If a welding robot overruns its rotation on the foot, this dog on the turning column must strike a fixed post and survive. It hangs from the flat underside of an aluminium casting, 20 mm thick there, with its centre 114 mm from the axis of rotation. The post stands at the same radius; its top is 18 mm across and ends 1.5 mm below that underside. The post is meant to bend at about 22 kN and be replaced. The column must turn freely for 170° either side of the middle, and the fixed base leaves 15 mm of height below the underside. Yearly need: 500.

The post is the piece that gives way, so the dog has to stay straight. It is turned from heat-treated 42CrMo4 bar and drilled on the mill.

An 18 mm pin meets the 18 mm post when their centres are 18 mm apart. At 114 mm radius that is 9° short of half a turn, so the column is free for 171° each way. The pin is 12 mm long and overlaps the post by 10.5 mm. With all 22 kN at its tip, bending at the root is 22,000 × 12 / 573 = 461 MPa, which this steel bears. In a sharp corner at the root a blow could start a crack, so that corner has a radius of 1 mm. It ends 0.5 mm above the post's top and 0.5 mm short of the screw heads' recesses.

A flange of 46 mm diameter, 9 mm thick, is let into the casting. Between its two 0.8 mm chamfers, 7.4 mm of its rim carries the blow at 22,000 / (46 × 7.4) = 65 MPa on average, so the four M6 screws resist only the tilting, and no shear. Their heads are sunk 6 mm and lie flush, clear of the post.

The part in CadQuery (millimetres):

```python
"""J1 dog. The origin is on the pin's own axis, level with the casting's underside; the pin points down, to -z."""

import cadquery as cq

SLIP = 0.04
CLEARANCE, SINK = 6.6, 11  # M6
STOP_PIN = 18
DOG_END = 318
DOG_D = 46
DOG_T = 9
DOG_CIRCLE = 32
DOG_ROOT = 1  # radius in the corner between pin and flange, where a blow bends the pin most
TURRET_UNDER = 330
LEAD = 0.8
SUNK = 6

underside = cq.Workplane("YX")  # looks down, along the pin
root = cq.selectors.BoxSelector((-STOP_PIN, -STOP_PIN, -0.1), (STOP_PIN, STOP_PIN, 0.1), boundingbox=True)

# flange
dog = cq.Workplane("XY").circle((DOG_D - SLIP) / 2).extrude(DOG_T).edges("%CIRCLE").chamfer(LEAD)

# pin
dog = (
    dog.copyWorkplane(underside)
    .circle(STOP_PIN / 2)
    .extrude(TURRET_UNDER - DOG_END)
    .faces("<Z")
    .edges()
    .chamfer(LEAD)
    .edges(root)
    .fillet(DOG_ROOT)
)

# screws, counterbored from below
result = (
    dog.copyWorkplane(underside)
    .polarArray(DOG_CIRCLE / 2, 45, 360, 4)
    .cboreHole(CLEARANCE, SINK, SUNK)
)
```
